We need the lid for the turret gearbox of a bomb disposal robot, 100 a year. The gearbox hangs inside the dry hull with its open face down.

Datum: the turret axis on that face, x parallel to the worm, y toward it.
- The case rim is a 126 mm round joined to a box from x -54 to 42, out to y 78. It has M3 threads at radius 57, at 0, 180, 225, 270 and 315°.
- The worm's carrier lies flush with the face. It has M3 threads at x ±17, y 37 and 67, and 5 mm pins standing 3 mm proud at x ±24, y 37.5 and 66.5.

The lid must locate those pins: at the turret's peak of 110 N m the worst one pushes sideways with 0.55 kN. A radio sits 10 mm below the face.

This lid is also a structural wall, because four pins pass part of the worm's thrust into it. I make it from 3 mm 5052 sheet, and the pins bear over 2.2 mm of it, as their ends have a 0.8 mm chamfer: 550 N / (5 × 2.2 mm) = 50 MPa, which the sheet carries easily.

A flat plate with this outline is a laser job. The laser holds neither the size nor the place of a pin hole, and a reamer follows the hole it finds. So the laser leaves the four pin holes out, and they are spotted, drilled and reamed to 5.02 mm on a mill, in one clamping. They then locate the carrier, and the five rim screws pass the lid's share of the load on to the case.

The edge follows the case rim, with 12 mm radii where the round meets the box. All nine screws are countersunk M3. The countersink is 1.7 mm deep, so the heads lie flush and 7 mm stays free above the radio.

CAD program (FreeCAD, mm):

```python
"""Turret cover, drawn upside down: z = 0 lies on the gearbox's face, and z points down to the radio."""

import math

import FreeCAD as App
import Part
from FreeCAD import Vector

CLEARANCE = {2: 2.4, 3: 3.4, 4: 4.5, 5: 5.5, 6: 6.6, 8: 9}
CARRIER_SCREWS = [(u, v) for u in (-17, 17) for v in (-15, 15)]
CARRIER_DOWELS = [(u, v) for u in (-24, 24) for v in (-14.5, 14.5)]
DOWEL_SLIP = 5.02
BIG_WHEEL = dict(teeth=30, half=10, boss=11, hub=33, flats=26, centres=52, head=36, floor=-21.5)
COVER_T = 3


def polar(r, angle):
    return (r * math.cos(math.radians(angle)), r * math.sin(math.radians(angle)))


def shifted(points, by):
    return [(x + by[0], y + by[1]) for x, y in points]


def on(level, points):
    """Places on the face at a level that looks up."""
    return [Vector(x, y, level) for x, y in points]


def holes(places, d, depth):
    return [Part.makeCylinder(d / 2, depth, p - Vector(0, 0, depth)) for p in places]


def sunk(places, d, mouth):
    depth = (mouth - d) / 2
    return [Part.makeCone(d / 2, mouth / 2, depth, p - Vector(0, 0, depth)) for p in places]


def countersunk(places, m, depth):
    """For ISO 10642 heads."""
    return [
        hole.fuse(sink)
        for hole, sink in zip(holes(places, CLEARANCE[m], depth), sunk(places, CLEARANCE[m], 2.24 * m))
    ]


def carrier_dowels(wheel, above=1):
    return [(u, above * (wheel["centres"] + v)) for u, v in CARRIER_DOWELS]


TURRET_COVER_SCREWS = [polar(57, angle) for angle in (0, 180, 225, 270, 315)]


def turret_outline():
    """A disc and a rounded rectangle joined into one, with fillets where they meet."""
    disc_r, corner_r, fillet_r = 63, 6, 12
    left, right, top = -54, 42, 78

    def blend(x, side):
        """Fillet between the disc and the rectangle's side at x: its ends on the disc and the side, and its middle."""
        cx = x + side * fillet_r
        centre = Vector(cx, math.sqrt((disc_r + fillet_r) ** 2 - cx**2), 0)
        on_disc = centre * (disc_r / (disc_r + fillet_r))
        on_side = Vector(x, centre.y, 0)
        toward = (on_disc - centre) + (on_side - centre)
        toward.normalize()
        return on_disc, centre + toward * fillet_r, on_side

    left_disc, left_mid, left_side = blend(left, -1)
    right_disc, right_mid, right_side = blend(right, 1)

    k = corner_r * (1 - math.sqrt(0.5))
    right_low = Vector(right, top - corner_r, 0)
    right_top = Vector(right - corner_r, top, 0)
    left_top = Vector(left + corner_r, top, 0)
    left_low = Vector(left, top - corner_r, 0)

    curves = [
        Part.Arc(left_disc, Vector(0, -disc_r, 0), right_disc),
        Part.Arc(right_disc, right_mid, right_side),
        Part.LineSegment(right_side, right_low),
        Part.Arc(right_low, Vector(right - k, top - k, 0), right_top),
        Part.LineSegment(right_top, left_top),
        Part.Arc(left_top, Vector(left + k, top - k, 0), left_low),
        Part.LineSegment(left_low, left_side),
        Part.Arc(left_side, left_mid, left_disc),
    ]
    return Part.Face(Part.Wire([c.toShape() for c in curves]))


part = turret_outline().extrude(Vector(0, 0, COVER_T))
screws = TURRET_COVER_SCREWS + shifted(CARRIER_SCREWS, (0, BIG_WHEEL["centres"]))
cutters = countersunk(on(COVER_T, screws), 3, COVER_T)
cutters += holes(on(COVER_T, carrier_dowels(BIG_WHEEL)), DOWEL_SLIP, COVER_T)

result = part.cut(cutters).removeSplitter()
Part.show(result)
```
